Each corner wheel of a tracked robot also drives a narrow belt on a swinging frame outside it. This part turns that belt. Distances run outward from the wheel's end face.

- Belt: T10, 44 mm wide, centred at 21.5 mm, on 56 teeth. Its notched guide rib is 10 mm wide and stands 5.5 mm past the teeth.
- Wheel hub: 73.8 mm diameter, reaching to 13 mm. It must centre the part.
- Wheel face: three dogs, 10 mm across and 5 mm high, on an 88 mm circle at 0°, 120° and 240°.
- Three M6 tie screws pass at 60°, 180° and 300° on that circle. Six 9 mm passages for a key, at 30° and every 60° on, stay open.
- Torque: 60 N m peak, at 108 rpm.
- Frame plates stand at −2 and 45 mm. A separate 56 mm flange turns inside the outer end.
- Dry dust; 8 a year.

A toothed rim with a groove deeper than its teeth is costly to machine, and eight a year cannot pay for a mould. I print it in PA12.

The pulley is 43 mm wide, which leaves 2 mm to each frame plate. The rim and hub ring are 2.5 mm thick, and the twelve spokes 4 mm. The rim thickens inward only around the 11 mm groove for the belt's rib.

The peak torque sets the spokes' thickness. At the rim's inner radius of 82.9 mm, 60 N m puts 60 N on each of the twelve. As a cantilever 43 mm long and 43 × 4 mm in section, a spoke then sees 23 MPa at its root, and printed PA12 breaks at about 48 MPa. Spokes as thin as the rim, 2.5 mm, would see 58 MPa.

A 5.5 mm web, 104 mm across, lies against the wheel and takes the dogs and tie screws. If one dog carried everything, 60 N m at 44 mm would be 1,364 N, or 27 MPa over its 10 × 5 mm contact.

Only one feature should centre the pulley. Twelve small crush ribs in the 74.4 mm bore grip the hub, while the dog holes are 11 mm, so the dogs only drive. The ribs' tips stand 73.4 mm across, 0.4 mm under the hub. A printed bore can come out 0.3 mm large, which still leaves 0.1 mm of grip; tips only 0.08 mm under the hub would then sit loose. Recesses of 12.4 mm let the tie screws' washers reach the web. They locally thin the hub ring to 0.6 mm.

CAD program (build123d, mm):

```python
"""Flipper pulley. The wheel's end face lies at z = 197, and z runs outward."""

import math
from collections import namedtuple
from functools import cache
from build123d import *

BELT_PITCH = 10
BELT_LAND = 1
TOOTH_H = 2.5
TOOTH_ROOT, TOOTH_TIP = 5.3, 3.5
RIB_W, RIB_H, RIB_PLAY = 10, 8, 0.5  # notched guide rib inside the belts, 5.5 past the teeth, and its play at each side
PULLEY_TEETH = 56
PITCH_R = PULLEY_TEETH * BELT_PITCH / (2 * math.pi)
FLIP_Z = 218.5
WHEEL_HUB_D = 74
WHEEL_PCD = 88
PULLEY_BOSS = 104
PULLEY_END = 197
PULLEY_WALL = 2.5
PULLEY_SPOKE = 4  # thicker than the walls, for the peak torque bends the spokes
PULLEY_BORE = WHEEL_HUB_D + 0.4
DOG_HOLE = 11  # ISO 273 medium: the hub centres the flipper's pulley, and the dogs only turn it
CLEARANCE = {2.5: 2.9, 3: 3.4, 4: 4.5, 5: 5.5, 6: 6.6, 8: 9}
WASHERS = {5: (5.3, 10, 1), 6: (6.4, 12, 1.6)}  # ISO 7089
RECESS = 2  # of heads under a face that wears
THREAD_PITCH = {2.5: 0.45, 3: 0.5, 4: 0.7, 5: 0.8, 6: 1, 8: 1.25}
UP = (0, 0, 1)
Holes = namedtuple("Holes", "kind d depth way points")


def polar(r, degrees):
    return (r * math.cos(math.radians(degrees)), r * math.sin(math.radians(degrees)))


def ring(count, pcd, z, x=0, y=0, start=0):
    return [(x + u, y + v, z) for u, v in (polar(pcd / 2, start + k * 360 / count) for k in range(count))]


def drill_depth(holes):
    """A blind thread is drilled two pitches deeper than it is tapped."""
    return round(holes.depth + 2 * THREAD_PITCH[holes.d], 1) if holes.kind == "blind" else holes.depth


def countersink(kind, d):
    """The mouth for an ISO 10642 head."""
    return round(2.24 * d + 2 * RECESS * (kind == "recessed"), 2)


def turned(profile):
    """The half section through (radius, z) corners; a third number is a corner's chamfer."""
    with BuildSketch(Plane.XZ) as section:
        with BuildLine():
            Polyline(*broken(profile), close=True)
        make_face()
    return section.sketch


def broken(profile):
    corners = []
    for k, (r, z, *edge) in enumerate(profile):
        for other in (profile[k - 1], profile[(k + 1) % len(profile)]) if edge else ():
            run = math.dist((r, z), other[:2])
            corners.append((r + (other[0] - r) * edge[0] / run, z + (other[1] - z) * edge[0] / run))
        corners += [] if edge else [(r, z)]
    return corners


@cache
def hole_shape(kind, d, depth, drilled):
    r = (CLEARANCE[d] if kind in ("clear", "sunk", "recessed") else d) / 2
    wall = [(r, 0), (r, -depth), (0, -depth)]
    if kind in ("sunk", "recessed"):
        wall[:1] = [(countersink(kind, d) / 2, 0), (r, r - countersink(kind, d) / 2)]
    if kind == "blind":
        core = (d - THREAD_PITCH[d]) / 2
        wall[2:] = [(core, -depth), (core, -drilled), (0, -drilled - 0.6 * core)]
    if kind == "socket":
        wall[2:] = [(0, -depth - 0.6 * r)]
    with BuildPart() as tool:
        revolve(turned([(0, 0), *wall]), Axis.Z)
    return tool.part


def mouths(holes):
    return [Plane(point, z_dir=-Vector(holes.way)).location for point in holes.points]


def drill(*patterns):
    for holes in patterns:
        with Locations(*mouths(holes)):
            add(hole_shape(holes.kind, holes.d, holes.depth, drill_depth(holes)), mode=Mode.SUBTRACT)


FLIP_PULLEY_WEB = 5.5
TIE_M = 6


def wheel_holes(kind, d, depth, z, count, start):
    return Holes(kind, d, depth, UP, ring(count, WHEEL_PCD, z, start=start))


def key_ways(depth, z):
    """A long key reaches an idle axle's screws through hub and pulleys."""
    return wheel_holes("plain", 9, depth, z, 6, 30)


def tie_holes(kind, d, depth, z):
    """Three long screws draw both pulleys onto the hub's flange."""
    return wheel_holes(kind, d, depth, z, 3, 60)


PULLEY_R, GROOVE_R = PITCH_R - BELT_LAND - 0.1, PITCH_R - BELT_LAND - RIB_H - 0.3
TOOTH_GAP_R = PULLEY_R - TOOTH_H - 0.1


def pulley_rim():
    """The toothed rim's section, with a gap on the x axis."""
    play = 0.5
    with BuildSketch() as rim:
        Circle(PULLEY_R)
        with PolarLocations(TOOTH_GAP_R, PULLEY_TEETH):
            Polygon((0, -TOOTH_TIP / 2 - play), (TOOTH_H + 0.3, -TOOTH_ROOT / 2 - play), (TOOTH_H + 0.3, TOOTH_ROOT / 2 + play), (0, TOOTH_TIP / 2 + play),
                    align=None, mode=Mode.SUBTRACT)
        Circle(TOOTH_GAP_R - PULLEY_WALL, mode=Mode.SUBTRACT)
    return rim.sketch


def pulley_spokes(count, start):
    with BuildSketch() as spokes:
        with PolarLocations(0, count, start):
            Rectangle(TOOTH_GAP_R - 1, PULLEY_SPOKE, align=(Align.MIN, Align.CENTER))
        Circle(PULLEY_BORE / 2 + PULLEY_WALL)
        Circle(PULLEY_BORE / 2, mode=Mode.SUBTRACT)
        with PolarLocations(WHEEL_HUB_D / 2 + 0.7, count, start):  # crush ribs, 73.4 across their tips, seat it on the hub
            Circle(1)
    return spokes.sketch


def rim_band(z, inner, outer, half):
    return turned([(inner, z - half), (outer, z - half), (outer, z + half), (inner, z + half)])


def rib_groove(z, r):
    return rim_band(z, r, PITCH_R, RIB_W / 2 + RIB_PLAY)


def groove_band(z):
    """The rim is thick only round the groove."""
    with BuildPart() as band:
        revolve(rim_band(z, GROOVE_R - PULLEY_WALL, TOOTH_GAP_R - 0.5, RIB_W / 2 + RIB_PLAY + PULLEY_WALL), Axis.Z)
    return band.part


FLIP_PULLEY_W = 2 * (FLIP_Z - PULLEY_END)
TIE_SCREWS = tie_holes("clear", TIE_M, FLIP_PULLEY_WEB, PULLEY_END)

with BuildPart() as pulley:
    with BuildSketch(Plane.XY.offset(PULLEY_END)):
        add(pulley_rim())
        add(pulley_spokes(12, 15))
    extrude(amount=FLIP_PULLEY_W)
    with BuildSketch(Plane.XY.offset(PULLEY_END)):
        Circle(PULLEY_BOSS / 2)
        Circle(PULLEY_BORE / 2, mode=Mode.SUBTRACT)
    extrude(amount=FLIP_PULLEY_WEB)
    add(groove_band(FLIP_Z))
    revolve(rib_groove(FLIP_Z, GROOVE_R), Axis.Z, mode=Mode.SUBTRACT)
    drill(TIE_SCREWS, key_ways(FLIP_PULLEY_W, PULLEY_END), wheel_holes("plain", DOG_HOLE, FLIP_PULLEY_WEB, PULLEY_END, 3, 0),
          tie_holes("plain", WASHERS[TIE_M][1] + 0.4, FLIP_PULLEY_W, PULLEY_END + FLIP_PULLEY_WEB))

result = pulley.part
```
